Three of these press a strip of workpieces onto a table. They sit on a common rocking shaft, 10 mm in diameter, and each must be adjustable in angle at fitting. Datum: the shaft's axis; y points to the strip, z up.

- Clamped, the strip's top lies at z = 22 and its front edge at y = 20. Workpieces start at y = 60.
- The table's front edge is at y = 15, between z = 5 and 17.
- To release, the shaft turns 20.5° so that the strip side rises. The strip must then lift straight out.

The shaft delivers at most 1.93 N m, normally shared by three; assume that one finger may take it all. Dry indoor use. At three per machine, 450 are needed a year.

The finger is a hook: a stem on the shaft in front of the table, and a nose over the strip. It is milled from 6061 bar, 16 mm wide, and anodised.

The stem's rear face is at y = 10, which leaves 5 mm to the table. The nose ends at y = 28 and so holds 8 mm of the strip. Turned 20.5°, its tip moves back to about y = 18.5 and clears the strip's edge by 1.5 mm. A nose 2 mm longer would catch.

If one finger takes everything, the tip force is 1,930 / 28 = 69 N. At the end of the 4 mm root fillet the nose is 6 mm high, and the stress is 69 × 14 / 96 = 10 MPa.

The bore is 10.02 mm. An M5 set screw enters from the front, where a key reaches it, and lets the fitter set each finger's angle.

CAD program (FreeCAD, mm):

```python
"""Clamp finger."""

import FreeCAD as App
import Part
from FreeCAD import Vector

RIGHT = Vector(1, 0, 0)
REAR = Vector(0, 1, 0)
TABLE_Z = 776
TABLE = (710, 140, 12)
FIXTURE = (640, 120, 5)
SHAFT_BORE = 10.02
SHAFT_Z = 771
FINGER_W = 16

nose = TABLE_Z + TABLE[2] + FIXTURE[2] - SHAFT_Z
points = [(-10, -19), (10, -19), (10, nose), (28, nose), (28, nose + 3), (20, nose + 6), (-2, nose + 6), (-10, nose)]
outline = Part.makePolygon([Vector(-FINGER_W / 2, y, z) for y, z in points + points[:1]])
finger = Part.Face(outline).extrude(RIGHT * FINGER_W)

corner = [e for e in finger.Edges if e.CenterOfMass.distanceToPoint(Vector(0, 10, nose)) < 0.01]
finger = finger.makeFillet(4, corner)

finger = finger.cut(Part.makeCylinder(SHAFT_BORE / 2, FINGER_W, Vector(-FINGER_W / 2, 0, 0), RIGHT))
finger = finger.cut(Part.makeCylinder(5 / 2, 12, Vector(0, -12, 0), REAR))

result = finger
Part.show(result)
```
